- Spreads the force of two screws over the end of a carbon spring, in the ankle of a prosthetic foot.
- Datum: midpoint between the screws, on the spring's clamped face; x towards the heel.
- Screws: M8 × 14 at x = ±10.5 mm, with 14 mm heads. Their threads begin 0.8 mm inside the spring's face and need at least 9 mm of engagement.
- Spring: 43 mm wide, with an 11.2 mm hole at the rear screw and an open notch at the front one. Its face is flat to x = 16.6 mm, then bends towards the plate on a 17.5 mm radius.
- Pocket round it: 43.4 mm wide, with a round front of 21.7 mm radius centred at x = 2.8 mm, open to the rear.
- Force: 12.5 kN at each screw when tightened. The rear one rises to about 26 kN at the foot's ultimate load.
- Wet carbon on one side; 1,500 a year.

Screw length limits the thickness. With 3.42 mm sheet, 14 - 3.42 - 0.8 leaves 9.8 mm in the thread.

Ti-6Al-4V bridges the 11.2 mm hole under a screw head and stays sound against wet carbon. At 26 kN it may yield locally at the edge of its own hole. The outline and the two 8.5 mm holes are laser-cut. It is 42 mm wide with a 21 mm nose radius, so it has 0.7 mm of play in the pocket and still backs almost the whole spring.

The rear edge matters most, since the spring bends over it. The plate runs to 22.5 mm, 6.4 mm past the edge of the spring's hole. Its upper face is ball-milled to the spring's curve from 16.6 mm on, and the last corner has a 1.5 mm radius. A flat plate would have to stop at 16.6 mm, and its end would press a line into the laminate there.

The model, in FreeCAD:

```python
"""Pressure plate.

The origin is midway between the screws on the face under their heads, 3.42 mm below the brief's datum; z points to the spring, here the inner leaf.
"""

import FreeCAD as App
import Part
from FreeCAD import Vector
from math import cos, radians, sin

INNER_T = 4
OUTER_T = 5                    # at the forefoot clamp
SHIM_T = 0.5
INNER_RUNS = [10, (176, 20), (86, 15), (52, 56)]
SOLE_FLAT = 24
SOLE_R = 260
CLAMP_X, CLAMP_SLOPE = -71, 11          # on the outer leaf's upper face
BOLT_AT = (-3.5, 117.7)                 # midway between the heads, on their bearing plane
SEAT_SLOPE = 15
BOLT_GAP = 21
PLATE_T, PLATE_W = 3.42, 42             # pressure plate of 10 gauge sheet, across the whole leaf
PLATE_NOSE_X = 2.8                      # centre of its round nose, behind the bolts' middle
PLATE_BACK, PLATE_EDGE_R = 22.5, 1.5    # its heel follows the inner leaf's curve to well behind the hole, and ends in a round
PLATE_HOLE_D = 8.5
BODY_BACK = 30


def way(angle):
    return Vector(cos(radians(angle)), sin(radians(angle)), 0)


def end_of(point, heading, pieces):
    """The point and the heading at the end of a face, from its lengths and (radius, turn) pairs, all turning left."""
    for piece in pieces:
        if isinstance(piece, tuple):
            radius, turn = piece
            point = point + (way(heading + 90) - way(heading + turn + 90)) * radius
            heading += turn
        else:
            point = point + way(heading) * piece
    return point, heading


CLAMP_Z = SOLE_R * (1 - cos(radians(CLAMP_SLOPE))) + SOLE_FLAT * sin(radians(CLAMP_SLOPE)) + OUTER_T * cos(radians(CLAMP_SLOPE))


def in_clamp(height):
    return Vector(CLAMP_X, CLAMP_Z, 0) + way(CLAMP_SLOPE + 90) * height


def in_seat(height):
    return Vector(BOLT_AT[0], BOLT_AT[1], 0) + way(90 - SEAT_SLOPE) * height


def seat_bend():
    """The radius of the arc that brings the inner leaf's face onto the plate, and how far behind the bolts' middle it meets the flat."""
    start, heading = end_of(in_clamp(SHIM_T + INNER_T), CLAMP_SLOPE, INNER_RUNS)
    turn = radians(180 - SEAT_SLOPE - heading)
    radius = (in_seat(PLATE_T) - start).dot(way(90 - SEAT_SLOPE)) / (1 - cos(turn))
    return radius, (start - in_seat(0)).dot(way(-SEAT_SLOPE)) - radius * sin(turn)


BOLTS = [(-BOLT_GAP / 2, 0), (BOLT_GAP / 2, 0)]


def round_nose(width, back):
    """The outline of the pressure plate: round in front, and straight to back."""
    nose = Part.Arc(Vector(PLATE_NOSE_X, width / 2, 0),
                    Vector(PLATE_NOSE_X - width / 2, 0, 0),
                    Vector(PLATE_NOSE_X, -width / 2, 0)).toShape()
    sides = Part.makePolygon([Vector(PLATE_NOSE_X, -width / 2, 0), Vector(back, -width / 2, 0),
                              Vector(back, width / 2, 0), Vector(PLATE_NOSE_X, width / 2, 0)])
    return Part.Face(Part.Wire([nose] + sides.Edges))


def plate_side():
    """The pressure plate from the side: flat under the bolts, and curved with the inner leaf behind them."""
    front = -PLATE_W / 2
    radius, bend_x = seat_bend()

    def on_bend(x):
        return Vector(x, -PLATE_W, PLATE_T - radius + (radius ** 2 - (x - bend_x) ** 2) ** 0.5)

    bend = Part.Arc(on_bend(bend_x), on_bend((bend_x + PLATE_BACK) / 2), on_bend(PLATE_BACK)).toShape()
    rest = Part.makePolygon([on_bend(PLATE_BACK), Vector(PLATE_BACK, -PLATE_W, 0), Vector(front, -PLATE_W, 0),
                             Vector(front, -PLATE_W, PLATE_T), on_bend(bend_x)])
    side = Part.Face(Part.Wire([bend] + rest.Edges)).extrude(Vector(0, 2 * PLATE_W, 0))
    heel = [e for e in side.Edges if e.BoundBox.XMin > PLATE_BACK - 0.01 and e.BoundBox.ZMin > 1]
    return side.makeFillet(PLATE_EDGE_R, heel)


plate = round_nose(PLATE_W, BODY_BACK).extrude(Vector(0, 0, 2 * PLATE_T))
plate = plate.common(plate_side())
for x, y in BOLTS:
    plate = plate.cut(Part.makeCylinder(PLATE_HOLE_D / 2, 2 * PLATE_T + 2, Vector(x, y, -1)))

result = plate.removeSplitter()
Part.show(result)
```
